A stack of at most 220 kg stands on two of these feet, one along each long flank of its bottom plate, so 100 stacks a year take 200. Measured from the floor, the flank's plane and its mid-length, the flank reaches from 52 to 92 mm up, with M16 threads at x = ±105, 67 mm up, and at x = ±38.5, 80 mm up; M16 floor bolts stand at x = ±148, 48 mm outward. Under the plate, square nuts hang down to 11 mm above the floor and come within 3 mm of the flank's plane, and the seats of three of them, at x = 0 and ±77, 52 to 58 mm up, must be visible from outside; the plant room is damp, and the stack works at 5 to 80 °C.

A vertical flank has to be joined to floor bolts 48 mm outside it. Stock angle of 100 × 65 × 8 mm already has both legs square to each other, so S235 angle is sawn, trimmed and drilled, with no bend or weld. Galvanising protects it from the damp.

The toe points outward to the floor bolts, and the web's flat back lies against the flank, clear of the nuts. The toe is 330 mm long, which leaves 17 mm beyond the centre of each floor hole. The web is 290 mm long and ends level with the plate's top, at 92 mm.

All six bolt holes are 17.5 mm, so the M16 bolts have play to line up. Three 20 mm holes, 51 mm up, show the nuts in their seats. They cost no useful strength: 220 × 9.81 / 2 = 1,080 N on (290 − 3 × 20) × 8 = 1,840 mm² is 0.6 MPa.

CAD program (build123d, mm):

```python
"""Foot. Galvanised angle, drawn without the root radius of the rolled section; its heel lies on the x axis, its toe toward -y."""

from build123d import *

DEBURR = 0.4
ROD_PITCH_X = 77
FOOT_L, FOOT_W, FOOT_H, FOOT_T = 330, 62, 92, 8
FOOT_WEB_L, FOOT_CORNER, FOOT_NECK = 290, 10, 8
FLOOR_HOLE, FLOOR_HOLE_X, FLOOR_HOLE_OUT = 17.5, 148, 48  # for M16
FOOT_BOLT_HOLE = 17.5
FOOT_BOLTS = [(side * x, z) for x, z in ((105, 67), (ROD_PITCH_X / 2, 80)) for side in (-1, 1)]
FLOOR_HOLES = [(side * FLOOR_HOLE_X, -FLOOR_HOLE_OUT) for side in (-1, 1)]
SIGHT_HOLE, SIGHT_HOLE_Z = 20, 51
SIGHT_HOLES = [(k * ROD_PITCH_X, SIGHT_HOLE_Z) for k in (-1, 0, 1)]


def end_edges(piece):
    """The edges of its lowest and its highest face."""
    lowest, *_, highest = piece.faces().sort_by(Axis.Z)
    return lowest.edges() + highest.edges()


def deburred_piece(outline, thickness, covered=()):
    """A flat piece with its edges broken on both sides, but for those whose middle lies at a covered place."""
    with BuildPart() as piece:
        extrude(outline, thickness)
        middles = {edge: edge.bounding_box().center() for edge in end_edges(piece)}
        chamfer([edge for edge, at in middles.items() if (round(at.X, 1), round(at.Y, 1)) not in covered], DEBURR)
    return piece.part


def foot_toe():
    with BuildSketch() as toe:
        RectangleRounded(FOOT_L, FOOT_W, FOOT_CORNER, align=(Align.CENTER, Align.MAX))
        with Locations(FLOOR_HOLES):
            Circle(FLOOR_HOLE / 2, mode=Mode.SUBTRACT)
    return toe.sketch


def foot_web():
    with BuildSketch() as web:
        Rectangle(FOOT_L - 2 * FOOT_CORNER, FOOT_T, align=(Align.CENTER, Align.MIN))
        Rectangle(FOOT_WEB_L, FOOT_H, align=(Align.CENTER, Align.MIN))
        fillet(web.vertices().group_by(Axis.Y)[1].sort_by(Axis.X)[1:-1], FOOT_NECK)
        fillet(web.vertices().group_by(Axis.Y)[-1], FOOT_CORNER)
        with Locations(FOOT_BOLTS):
            Circle(FOOT_BOLT_HOLE / 2, mode=Mode.SUBTRACT)
        with Locations(SIGHT_HOLES):
            Circle(SIGHT_HOLE / 2, mode=Mode.SUBTRACT)
    return web.sketch


with BuildPart() as foot:
    add(deburred_piece(foot_toe(), FOOT_T))
    add(Plane.XZ * deburred_piece(foot_web(), FOOT_T))

result = foot.part
```
